The forearm of a 50 kg robot joins the elbow housing to the reducer that rolls the wrist. A drive tube runs through it. Distances are forward from the elbow's joint face.

- Elbow: face 270 mm across, pilot bore 120 mm and 8.2 mm deep, sixteen M10 threads on a 232 mm circle. The joint must come apart for service.
- Reducer: its case bears at 483 mm, with a 190 mm pilot that reaches 35 mm back into the forearm and twelve M8 screws on a 209 mm circle. Its grease must stay at that end.
- Drive tube: 58 mm, 1,900 rpm. Its 55 x 80 x 13 mm bearing lies from 8 mm behind the face to 5 in front. A 55 x 90 x 10 mm lip seal can run on it between 409 and 428 mm.
- Load: the elbow's peak, 4,000 N m about an axis 232 mm behind the face; the load's centre is 1,073 mm in front.
- Every kilogram counts against the drives.
- 600 a year.

Low mass and a hollow, closed shape lead to an A356 casting. Sand moulds with one core suit 600 a year, and both ends are then turned.

The neck, 372 mm in front of the joint, is 130 mm across with a wall of about 11 mm. The peak moment there is 4,000 × 701 / 1,305 = 2,150 N m, and on a modulus of 113 cm³ that is 19 MPa. The tube widens toward the elbow, where ribs carry it into a 23 mm flange.

A turned spigot centres the forearm. It is 8 mm long in an 8.2 mm pilot, so the flange alone bears. Two M10 threads take screws that push the joint apart.

At the front, a cast bulkhead holds the lip seal and keeps the reducer's grease in the bell. Two ports fill and vent it. A 5 mm hole behind the bulkhead vents the hollow and shows a leaking seal. It sits on the underside, 405 mm in front of the joint, where the hollow is deepest. On the side, only 17 mm below the axis, it would let over a litre gather in the level forearm before any ran out. The outside slopes by 40° there, so the hole is drilled from a 10 mm milled flat, through the 12 mm of wall that the flat leaves.

The model, in build123d:

```python
"""Forearm. The origin lies on axis 4, the drive tube's, 232 mm behind the joint face; x runs back toward the elbow, and z up."""

import functools
import math
from collections import namedtuple
from build123d import *

FOREARM_LENGTH = 935  # along axis 4 to the wrist centre
X, Y, Z, O = Vector(1, 0, 0), Vector(0, 1, 0), Vector(0, 0, 1), Vector(0, 0, 0)
STOCK, DRAFT = 3, 1.5  # machining stock and draft of the castings
LEAD_IN, EDGE = 1, 0.5  # chamfers of seats in castings, and of turned edges
PITCH = {3: 0.5, 4: 0.7, 5: 0.8, 6: 1, 8: 1.25, 10: 1.5, 12: 1.75, 14: 1.5, 16: 2}  # coarse, but fine for M14
CLEAR = {3: 3.4, 4: 4.5, 5: 5.5, 6: 6.6, 8: 9, 10: 11, 12: 13.5, 16: 17.5}
COUNTERBORE = {5: 9.5, 6: 11, 8: 14, 10: 17.5, 12: 20, 16: 26}
Holes = namedtuple("Holes", "points out d depth thread sink fine", defaults=[0, None, 0])  # thread: its depth; sink: (d, depth, cleared over the face); fine: a fine pitch


def on(origin, out, x=None):
    """The plane at origin that looks along out."""
    return Plane(origin, x or (Y if abs(out.X) > 0.9 else X), out)


def circle_of(count, pcd, start=0):
    return [(pcd / 2 * math.cos(a), pcd / 2 * math.sin(a)) for a in (math.radians(start + 360 * k / count) for k in range(count))]


def corners_of(w, h, x=0, y=0):
    return [(x + sx * w / 2, y + sy * h / 2) for sx, sy in ((1, 1), (-1, 1), (-1, -1), (1, -1))]


def holes(plane, spots, d, depth, thread=0, sink=None):
    return Holes([plane.from_local_coords(s) for s in spots], plane.z_dir, d, depth, thread, sink)


def tapped(plane, spots, d, thread):
    """Blind, and drilled three pitches and the point deeper than the thread."""
    return holes(plane, spots, d, math.ceil(thread + 3 * PITCH[d] + 0.3 * d), thread)


def pitch_of(h):
    return h.fine or PITCH[h.d]


def tap_drill(h):
    return round(h.d - pitch_of(h) + 0.001, 1)


def shape_of(points):
    """The face within (x, y) corners; a third number rounds that corner."""
    face = Face(Wire.make_polygon([p[:2] for p in points]))
    for p in points:
        if len(p) > 2:
            face = face.fillet_2d(p[2], [face.vertices().sort_by_distance(p[:2])[0]])
    return face


def spun(points, at=Plane.XY):
    """The solid that an outline (r, z) sweeps about the plane's normal."""
    return at.location * Solid.revolve(Plane.XZ.location * shape_of(points), 360, Axis.Z)


def spin(points, at=Plane.XY, mode=Mode.ADD):
    revolve(at.location * Plane.XZ.location * shape_of(points), Axis(at.origin, at.z_dir), mode=mode)


def tangents(circles, grow=0):
    """For each of the circles (x, y, r), listed anticlockwise: where a taut band arrives on it, its middle, and where it leaves. A negative radius is a hollow."""
    ways = [math.atan2(b[1] - a[1], b[0] - a[0]) - math.acos((a[2] - b[2]) / math.dist(a[:2], b[:2])) for a, b in zip(circles, [*circles[1:], circles[0]])]
    sweeps = [(ways[k - 1], (ways[k] - ways[k - 1]) % math.copysign(math.tau, circles[k][2])) for k in range(len(circles))]
    return [[(x + (r + grow) * math.cos(a + s * f), y + (r + grow) * math.sin(a + s * f)) for f in (0, 0.5, 1)] for (x, y, r), (a, s) in zip(circles, sweeps)]


def band(circles, grow=0):
    """The face within a taut band round the circles."""
    arcs = tangents(circles, grow)
    return Face(Wire([e for a, b in zip(arcs, [*arcs[1:], arcs[0]]) for e in (Edge.make_three_point_arc(*a), Edge.make_line(a[2], b[0]))]))


def oblong(w, h, r, x=0, y=0):
    """The four corner circles of a rounded rectangle."""
    return [(*c, r) for c in corners_of(w - 2 * r, h - 2 * r, x, y)]


def drawn(face, plane, length, angle=DRAFT, edge=0):
    """A face of the pattern drawn along the plane's normal (against it, if length is negative), with draft and a rounded edge."""
    face = plane.location * face
    way = plane.z_dir * math.copysign(1, length)
    solid = Solid.extrude_taper(face if face.normal_at().dot(way) > 0 else -face, way * abs(length), angle)
    return solid.fillet(edge, solid.faces().sort_by(Axis(O, way))[-1].edges()) if edge else solid


def slab(w, h, x, y, plane, reach):
    """What is left between drafted faces: a block, thickest on the parting."""
    return drawn(shape_of(corners_of(w, h, x, y)), plane, reach, 1).fuse(drawn(shape_of(corners_of(w, h, x, y)), plane, -reach, 1))


def drill(*patterns):
    """Threads are plain, at their major diameter; a hole ends in the drill's point."""
    for h in patterns:
        r = (tap_drill(h) if h.thread else h.d) / 2
        wall = [(0, -h.depth), (r, -h.depth + 0.6 * r)]
        wall += [(r, -h.thread), (h.d / 2, -h.thread)] if h.thread else []
        d, depth, over = h.sink or (h.d, 0, 0)
        wall += [(h.d / 2, -depth), (d / 2, -depth)] if h.sink else []
        tool = spun([*wall, (d / 2, over), (0, over)])
        add([on(p, h.out).location * tool for p in h.points], mode=Mode.SUBTRACT)


Reducer = namedtuple("Reducer", "name ratio width out front flange start end rear case_bolts out_bolts depth sleeve ring_at seal grams")
ROLL_REDUCER = Reducer("hollow cycloidal reducer RV-50C size, 45:1, 490 N m", 45, 74, 156, 0, 228, 17, 39, 190, (12, 209, 8, 0), (12, 166, 8, 15), 16, 68, 47, 120, 13500)
Bearing = namedtuple("Bearing", "name d outside width")
B6911 = Bearing("6911", 55, 80, 13)
TUBE_SEAL = (55, 90, 10)
TAPER_THREAD, TAPER_PITCH, TAPER_LENGTH = 10, 1, 8  # DIN 906 M10x1, which lies under the surface


def bolt_spots(bolts):
    return [c for start in bolts[3:] for c in circle_of(bolts[0], bolts[1], start)]


def taper_port(at, out, depth):
    """A grease port for a taper plug."""
    return Holes([Vector(at)], out, TAPER_THREAD, depth, TAPER_LENGTH + 3, fine=TAPER_PITCH)


def zero_mark(at, out):
    """Two such holes, one on each link, stand in line at an axis's zero. They tell the motor's turn, and its encoder tells the rest"""
    return Holes([Vector(at)], out, 3, 4)


FLANGE_X, FLANGE_R, FLANGE_T, FOREARM_BOLTS, FOREARM_SPIGOT, FOREARM_SPIGOT_L = -232, 135, 23, (16, 232, 10, 11.25), 120, 8
SPIGOT_X, SPIGOT_R = FLANGE_X + FOREARM_SPIGOT_L, (FOREARM_SPIGOT - 0.1) / 2
ROLL_X = 181  # the seam of axis 4, from the wrist centre
BELL_X, BELL_R, BELL_END, NECK_X, TUBE_R, ROOT_R = ROLL_X + ROLL_REDUCER.end - FOREARM_LENGTH, 115, -663, -604, 65, 77
ALONG = on(O, X)  # turned outlines about axis 4: (r, x)
BULKHEAD, SEAL_X, SEAL_WAY = (BELL_X + 56, BELL_X + 74), BELL_X + 58, 66  # the wall and lip seal that keep the roll reducer's grease in the bell
FOREARM_ROOM = [(90, BELL_X - 45), (92, BELL_X - 44), (92, BULKHEAD[0], 5), (SEAL_WAY / 2 - STOCK, BULKHEAD[0]), (SEAL_WAY / 2 - STOCK, BULKHEAD[1]), (80, BULKHEAD[1], 4), (54, NECK_X - 5, 20),
                (65, FLANGE_X - FLANGE_T - 6, 10), (33, FLANGE_X - FLANGE_T, 4), (33, SPIGOT_X + 44), (31, SPIGOT_X + 45)]
SEAL_SEAT = [(SEAL_WAY / 2, BULKHEAD[1] + 2), (SEAL_WAY / 2, SEAL_X + TUBE_SEAL[2]), (TUBE_SEAL[1] / 2, SEAL_X + TUBE_SEAL[2]), (TUBE_SEAL[1] / 2, BULKHEAD[0] + LEAD_IN), (TUBE_SEAL[1] / 2 + 3, BULKHEAD[0] - 2)]
FOREARM_FRONT = [(ROLL_REDUCER.rear / 2, BELL_X + 37), (ROLL_REDUCER.rear / 2, BELL_X + LEAD_IN), (ROLL_REDUCER.rear / 2 + LEAD_IN, BELL_X), (BELL_R - LEAD_IN, BELL_X), (BELL_R, BELL_X + LEAD_IN), (BELL_R, BELL_END + 6)]
FOREARM_REAR = [(FLANGE_R, FLANGE_X - FLANGE_T - 6), (FLANGE_R, FLANGE_X - LEAD_IN), (FLANGE_R - LEAD_IN, FLANGE_X), (SPIGOT_R, FLANGE_X), (SPIGOT_R, SPIGOT_X - LEAD_IN), (SPIGOT_R - LEAD_IN, SPIGOT_X),
                (B6911.outside / 2 + EDGE, SPIGOT_X), (B6911.outside / 2, SPIGOT_X - EDGE), (B6911.outside / 2, SPIGOT_X - B6911.width), (36.5, SPIGOT_X - B6911.width), (36.5, FLANGE_X - FLANGE_T - 8)]
FLANGE_HOLES = holes(on(X * (FLANGE_X - FLANGE_T), -X), bolt_spots(FOREARM_BOLTS), CLEAR[10], FLANGE_T + 6, sink=(COUNTERBORE[10], 0, 5))
BELL_HOLES = tapped(on(X * BELL_X, -X), bolt_spots(ROLL_REDUCER.case_bolts), 8, 21)
PARTING_HOLES = holes(on(X * FLANGE_X, X), circle_of(2, 250, 90), 10, FLANGE_T + 13, FLANGE_T + 8)  # for screws that push the forearm off its pilot
LOAD_BOSS, LOAD_BOSS_Z, RIB_OFFSET, RIB_END = -440, 92, 45, -400
LOAD_HOLE = tapped(on((LOAD_BOSS, 0, LOAD_BOSS_Z), Z), [(0, 0)], 8, 16)
SIDE_PAD = (112, 152, 10, -437)
BELL_PORTS = [taper_port(X * (BELL_X + 45) + out * BELL_R, out, 30) for out in (Y.rotate(Axis.X, turn) for turn in (45, -75))]  # one to fill, one to vent
WEEP_HOLE = Holes([Vector(BULKHEAD[1] + 4, 0, -88)], -Z, 5, 20, sink=(10, 0, 12))  # under the hollow's deepest place, from a milled flat: vents the hollow, and shows a leaking seal
BELL_MARK = zero_mark((BELL_X + 7, -BELL_R, 0), -Y)


@functools.cache
def forearm_skin():
    inner = FLANGE_X - FLANGE_T
    with BuildPart() as skin:
        spin([(0, BELL_X - 6), (80, BELL_X - 6), (BELL_R + 2, BELL_X - 2), (BELL_R + 2, BELL_END - 2, 6), (TUBE_R, NECK_X, 14), (ROOT_R, inner - 8, 8), (ROOT_R + 18, inner),
              (FOREARM_SPIGOT / 2 + 3, FLANGE_X), (FOREARM_SPIGOT / 2 + 3, SPIGOT_X + 2), (0, SPIGOT_X + 6)], ALONG)
        rim = [(0, inner - 8), (FLANGE_R - 7, inner - 8), (FLANGE_R + 2, inner + 1), (FLANGE_R + 2, FLANGE_X + 8), (0, FLANGE_X + 8)]  # bevelled where the turned rim runs out
        add(spun(rim, ALONG) & slab(FLANGE_T + 9, 400, FLANGE_X - FLANGE_T / 2, 0, Plane.XY, 150))
        plan = shape_of([(inner + 6, -FLANGE_R + 6), (inner + 6, FLANGE_R - 6), (inner - 6, FLANGE_R - 6), (RIB_END + 20, TUBE_R + 4), (RIB_END + 20, -TUBE_R - 4), (inner - 6, -FLANGE_R + 6)])
        add([drawn(plan, Plane.XY, way * 13, 8) for way in (1, -1)])
        add([drawn(band(oblong(*SIDE_PAD)), Plane.XY, way * 15, 5) for way in (1, -1)])
        for y, up in ((s * RIB_OFFSET, u) for s in (1, -1) for u in (1, -1)):
            add(Solid.make_loft([Wire.make_polygon([(x, v, up * z) for x, v in corners_of(inner + 6 - x0, t, (inner + 6 + x0) / 2, y)]) for x0, t, z in ((RIB_END - 30, 17, 40), (inner - 6, 12, 120))], ruled=True))
        spin([(0, 50), (17, 50), (14, LOAD_BOSS_Z, 2), (0, LOAD_BOSS_Z)], on(X * LOAD_BOSS, Z))
    return skin.part


@functools.cache
def forearm_room():
    return spun([(0, FOREARM_ROOM[0][1] - 5), *FOREARM_ROOM, (0, FOREARM_ROOM[-1][1] + 2)], ALONG)


with BuildPart() as forearm:
    add(forearm_skin())
    add(forearm_room(), mode=Mode.SUBTRACT)
    spin([(0, FOREARM_FRONT[0][1]), *FOREARM_FRONT, (BELL_R + 10, FOREARM_FRONT[-1][1]), (BELL_R + 10, BELL_X - 10), (0, BELL_X - 10)], ALONG, Mode.SUBTRACT)
    spin([(FLANGE_R + 10, FOREARM_REAR[0][1]), *FOREARM_REAR, (0, FOREARM_REAR[-1][1]), (0, SPIGOT_X + 10), (FLANGE_R + 10, SPIGOT_X + 10)], ALONG, Mode.SUBTRACT)
    spin([(0, SEAL_SEAT[0][1]), *SEAL_SEAT, (0, SEAL_SEAT[-1][1])], ALONG, Mode.SUBTRACT)
    drill(FLANGE_HOLES, PARTING_HOLES, BELL_HOLES, LOAD_HOLE, *BELL_PORTS, WEEP_HOLE, BELL_MARK)

result = forearm.part
```
